Lift for a small camera drone, from the rotors that turn anticlockwise seen from above. Heights are from the floor, radii from the shaft.

- Lift 135 g at about 3,900 rpm in hover, and some 280 g at 5,600 rpm, with 0.045 N m at most.
- The shaft's seat is at z 157.5. A drive boss stands 3 high on it, 8.2 across with two flats 5.8 apart. Above it an M5 thread ends at z 174.5, for a nut 14 across with 8 mm of thread.
- The next rotor is 250 away and has the same propeller in mirror image, but for the socket: its drive boss is 7.4 across with two flats 6.6 apart. Neither propeller may go down on the other's shaft.
- A motor cover reaches z 156.2 out to radius 16. Guard spokes lie below z 148 out to radius 85 and rise to z 154 at radius 112.
- It will strike grass and twigs in sunlight.
- 100,000 a year.

Large and slow costs least power, so I go to 225 mm, which leaves 25 mm to the next disc. Two blades are enough. The chord is widest, 25 mm, at radius 42, and the blade angle falls from 19° there to 12° at radius 100. The leading edge is the high one for anticlockwise turning.

At full thrust each blade lifts 1.4 N. Near radius 20, where the blade is 2.4 mm thick, that bends it to about 8 MPa. PA6 has plenty in hand there, and it bends on a twig where a brittle plastic would snap. The grade is UV-stabilised.

The hub is 18 mm across and 10.5 mm high, so the nut still finds its thread. It is cored to a 1.5 mm wall with four webs, to avoid a thick lump that sinks. A socket with two flats takes the drive boss, and the bore is 5.1 mm.

Both blade edges keep a land of 0.7 mm, so that the mould fills.

The part in build123d (millimetres):

```python
"""Propeller A."""

from math import dist, radians, tan
from build123d import *

SHAFT_THREAD = 5
DRIVES, DRIVE_H = {1: (8.2, 5.8), -1: (7.4, 6.6)}, 3  # by hand: diameter and width over the flats; neither propeller goes down on the other's shaft
HUB_D, HUB_Z, HUB_TOP, HUB_WALL, HUB_CORE_D = 18, 157.5, 168, 1.5, 10.4
BLADE = [(4, 5.2, 164.6, -5.4, 160, 4.2), (8, 5.9, 164.9, -6.2, 159.6, 4), (12, 7, 165.4, -7.4, 159.2, 2.9), (20, 9.6, 165.5, -9.4, 158.1, 2.4), (30, 11.5, 165.3, -11, 157.2, 2.1),
         (42, 11.9, 165.1, -11.6, 156.9, 1.9), (55, 11.4, 164.9, -11.3, 157.3, 1.6), (68, 10.4, 164.7, -10.3, 158.2, 1.35), (80, 9.2, 164.5, -9, 159.3, 1.2),
         (91, 7.9, 164.3, -7.7, 160.5, 1.1), (100, 6.6, 164.1, -6.5, 161.4, 1), (106, 5.3, 163.9, -5.5, 161.9, 0.95), (109.5, 3.6, 163.7, -4.4, 162.2, 0.9),
         (111.5, 1.8, 163.4, -3.2, 162.5, 0.9), (112.5, 0, 163.2, -1.8, 162.8, 0.85)]
BLADE_LAND = 0.7  # at both edges, so that the mould fills


def slope(angle):
    return tan(radians(angle))


def post(d, z0, z1, draft=0.5):
    """A round boss or core pin from its root at z0 to its tip at z1, d across at the tip."""
    root, high = Plane((0, 0, z0), z_dir=(0, 0, z1 - z0)), abs(z1 - z0)
    return Solid.make_cone(d / 2 + high * slope(draft), d / 2, high, root) if draft else Solid.make_cylinder(d / 2, high, root)


def slab(t, z, root):
    """A wall about the plane y = 0, t thick at height z and drafted so that it grows toward the root; a negative root makes it grow downward."""
    with BuildPart() as wall:
        with BuildSketch(Plane.YZ):
            low, high = (t / 2 + root * way * 30 * slope(0.5) for way in (-1, 1))
            Polygon((-low, z - 30), (low, z - 30), (high, z + 30), (-high, z + 30), align=None)
        extrude(amount=60, both=True)
    return wall.part


def turned(*outline):
    """A body of revolution about z, from its r, z outline."""
    with BuildPart() as body:
        with BuildSketch(Plane.XZ):
            Polygon(*outline, align=None)
        revolve(axis=Axis.Z)
    return body.part


def evenly(rows, count):
    """Rows at even steps, on curves that pass through the given ones and never overshoot them."""
    steps = [dist(a, b) for a, b in zip(rows, rows[1:])]
    rates = [[(v - u) / h for u, v in zip(a, b)] for a, b, h in zip(rows, rows[1:], steps)]
    slopes = [rates[0], *([2 * p * q / (p + q) if p * q > 0 else 0 for p, q in zip(a, b)] for a, b in zip(rates, rates[1:])), rates[-1]]
    found = []
    for i in range(count):
        s, k = i * sum(steps) / (count - 1), 0
        while k < len(steps) - 1 and s > steps[k]:
            s, k = s - steps[k], k + 1
        t, h = s / steps[k], steps[k]
        found.append([(1 + 2 * t) * (1 - t) ** 2 * a + t * (1 - t) ** 2 * h * p + t * t * (3 - 2 * t) * b + t * t * (t - 1) * h * q
                      for a, b, p, q in zip(rows[k], rows[k + 1], slopes[k], slopes[k + 1])])
    return found


def aerofoil(x, y1, z1, y0, z0, thick, hand):
    """A blade's section: a full back and a nearly flat face, with a land at both edges."""
    shape = [(0, 0), (0.05, 0.45), (0.15, 0.82), (0.33, 1), (0.55, 0.86), (0.78, 0.5), (1, 0)]
    side = lambda sign, share: [Vector(x, hand * (y1 + (y0 - y1) * s), z1 + (z0 - z1) * s + sign * (BLADE_LAND / 2 + share * (thick - BLADE_LAND) * f)) for s, f in shape]
    back, face, run = side(1, 0.85), side(-1, 0.15), [s for s, _ in shape]
    return Wire([Edge.make_spline(back, parameters=run), Edge.make_line(back[-1], face[-1]), Edge.make_spline(face, parameters=run), Edge.make_line(face[0], back[0])])


hand = 1

r, roof, (drive_d, flats) = HUB_D / 2, HUB_TOP - 1.8, DRIVES[hand]
with BuildPart() as hollow:
    add(turned((HUB_CORE_D / 2 - 0.08, HUB_Z - 1), (r - HUB_WALL + 0.08, HUB_Z - 1), (r - HUB_WALL - 0.05, roof), (HUB_CORE_D / 2 + 0.05, roof)))
    with PolarLocations(0, 2, 0, 180):
        add(slab(1, HUB_Z, 1), mode=Mode.SUBTRACT)
with BuildPart() as prop:
    with BuildSketch(Plane.XZ) as hub:
        Polygon((0, HUB_Z), (r - 0.1, HUB_Z), (r, (HUB_Z + HUB_TOP) / 2), (r - 0.1, HUB_TOP), (0, HUB_TOP), align=None)
        fillet(hub.vertices().sort_by_distance((r, HUB_TOP))[0], 1)
    revolve(axis=Axis.Z)
    with PolarLocations(0, 2):
        add(Solid.make_loft([aerofoil(*row, hand) for row in evenly(BLADE, 36)]))
    add(hollow.part, mode=Mode.SUBTRACT)
    add(post(SHAFT_THREAD + 0.1, HUB_Z, HUB_TOP + 0.5), mode=Mode.SUBTRACT)
    with BuildSketch(Plane.XY.offset(HUB_Z)):  # socket for the shaft's two flats
        Circle(drive_d / 2 + 0.15)
        Rectangle(HUB_D, flats + 0.25, mode=Mode.INTERSECT)
    extrude(amount=DRIVE_H + 0.3, taper=0.7, mode=Mode.SUBTRACT)

result = prop.part
```
